A driverless carrier has a front and a rear welded frame, and each needs a cross wall standing on its 5 mm steel floor; one part should serve both, 600 a year. Measured from the vehicle's centreline, 12 mm side plates butt against it with inner faces at 264 mm in one frame and 260 in the other. Two 20 mm ribs, 26 high, butt against it at 103 to 123 or at 91 to 111, and each carries up to 2.6 kN in a hard stop. On the wall's other face, one frame has two 8 mm keels welded on at 37 to 45, 37 high, and two 40 x 20 tubes at 88 to 280, lying 58 to 98 above the floor, whose upper seams stop 10 short of each screw hole. The other frame has two 8 mm castor brackets there at 143 to 237, their undersides 77 above the floor. Equipment trays and cable clips rest on its top 100 mm above the floor, with M5 screws at 75, 140 and 200 each side. Cover posts with M5 studs stand 114 mm above the floor at 165 each side. The floor's edge skirt leaves 316 mm each side. Use is indoors and dry.

One plate for both frames means it carries the screw holes of both. I laser-cut it from 8 mm S355, which welds readily to the floor and side plates. It is 564 wide, so 6 mm stands outside the wider pair of side plates for a fillet weld. The top edge lies 100 above the floor, and two small bosses rise 14 more to meet the cover posts.

All eight M5 threads go straight down into the edge, 11 deep. Eight millimetres leaves 1.5 of steel each side of the thread, and no brackets are needed. Four tabs, 24 long and 4 deep, drop into slots of the 5 mm floor and place the plate for welding without standing proud below. A 170 x 40 window in the middle takes out 0.4 kg, clear of all that is welded to the wall. The wall is powder-coated with its frame.

The model, in CadQuery:

```python
"""Bulkhead.

The sketch's x runs from the vehicle's centreline, and its y up from the ground, which lies 23 below the top of the steel floor.
Covers and posts are placed in the vehicle's axes, where that height is z.
"""

import cadquery as cq

SKIN = 3  # formed ABS
CLEARANCE_Z = 18
FRONT_DECK_Z, REAR_DECK_Z = 210, 235
RAMP_START, RAMP_END = -85, 125
RAMP_SLOPE = (REAR_DECK_Z - FRONT_DECK_Z) / (RAMP_END - RAMP_START)
COLLAR_R = 278
DIMPLE_DEPTH = 5
RAIL_X = {"front": 270, "rear": 266}  # middles of the side plates
COVER_SCREWS = {  # x, y; each has its twin at -x
    "front": [(RAIL_X["front"], -121), (62, -310)],
    "rear": [(RAIL_X["rear"], 77), (165, 272)],  # the rearmost pair
}
FLOOR_T = 5
RAIL_T = 12
BULKHEAD_T = 8
FLOOR_TOP, RAIL_TOP = CLEARANCE_Z + FLOOR_T, 123
FRONT_RAIL_X = RAIL_X["front"] - RAIL_T // 2  # inner faces
RAIL_OUT = FRONT_RAIL_X + RAIL_T
TAB_L = 24
TAB_H = 4
BULKHEAD_TABS = (-250, -70, 70, 250)
POST_L = 90
BULKHEAD_SCREW_X = (75, 200, 140)
TRAY_T = 6
TRAY_TOP = RAIL_TOP + TRAY_T
THREAD_PITCH = {3: 0.5, 4: 0.7, 5: 0.8, 6: 1.0, 8: 1.25, 10: 1.5}
SIDES = (1, -1)


def deck_z(y):
    return min(max(FRONT_DECK_Z + (y - RAMP_START) * RAMP_SLOPE, FRONT_DECK_Z), REAR_DECK_Z)


def cover_screws(end):
    """Seats of a cover's screws, at the bottom of their dimples."""
    return [(side * x, y, TRAY_TOP + POST_L + SKIN if y < -COLLAR_R else round(deck_z(y)) - DIMPLE_DEPTH) for x, y in COVER_SCREWS[end] for side in SIDES]


def both(points):
    return [(side * x, y) for x, y in points for side in SIDES]


def blind_thread(plane, size, depth):
    """A blind tapped hole, along the normal of the plane."""
    thread = cq.Workplane(plane).circle(size / 2).extrude(depth)
    drill = cq.Workplane(plane).circle(round(size - THREAD_PITCH[size], 1) / 2).extrude(depth + 3 * THREAD_PITCH[size])
    return thread.union(drill)


def post_foot(end, k):
    """y and z of the foot of a cover's post."""
    _, y, z = cover_screws(end)[2 * k]
    return y, z - SKIN - POST_L


BULKHEAD_THREADS = both([(COVER_SCREWS["rear"][1][0], post_foot("rear", 1)[1]), *[(x, RAIL_TOP) for x in BULKHEAD_SCREW_X]])
EDGE_THREAD = 11


def edge_threads(plate, points, thickness):
    """M5 holes down into the upper edge of the plate."""
    for u, v in points:
        plate = plate.cut(blind_thread(cq.Plane.named("XZ", origin=(u, v, thickness)), 5, EDGE_THREAD))
    return plate


boss_x, boss_z = BULKHEAD_THREADS[0]
right = [(RAIL_OUT + 6, FLOOR_TOP), (RAIL_OUT + 6, RAIL_TOP), (boss_x + 14, RAIL_TOP), (boss_x + 10, boss_z), (boss_x - 10, boss_z), (boss_x - 14, RAIL_TOP)]
bulkhead = (
    cq.Workplane("XY")
    .polyline(right + [(-x, z) for x, z in right[::-1]])
    .close()
    .extrude(BULKHEAD_T)
)
# upper outer corners, then the bosses
bulkhead = bulkhead.edges("|Z and (>X or <X)").edges(">Y").fillet(4)
bulkhead = bulkhead.edges("|Z").filter(lambda e: abs(e.Center().x) < boss_x + 20).fillet(2)

# tabs under the lower edge
tabs = (
    cq.Workplane("XY")
    .pushPoints([(u, FLOOR_TOP - TAB_H / 2) for u in BULKHEAD_TABS])
    .rect(TAB_L, TAB_H)
    .extrude(BULKHEAD_T)
)
window = (
    cq.Workplane("XY", origin=(0, 84, 0))
    .rect(170, 40)
    .extrude(BULKHEAD_T)
    .edges("|Z")
    .fillet(19)
)
bulkhead = bulkhead.union(tabs).cut(window)
bulkhead = edge_threads(bulkhead, BULKHEAD_THREADS, BULKHEAD_T / 2)

result = bulkhead
```
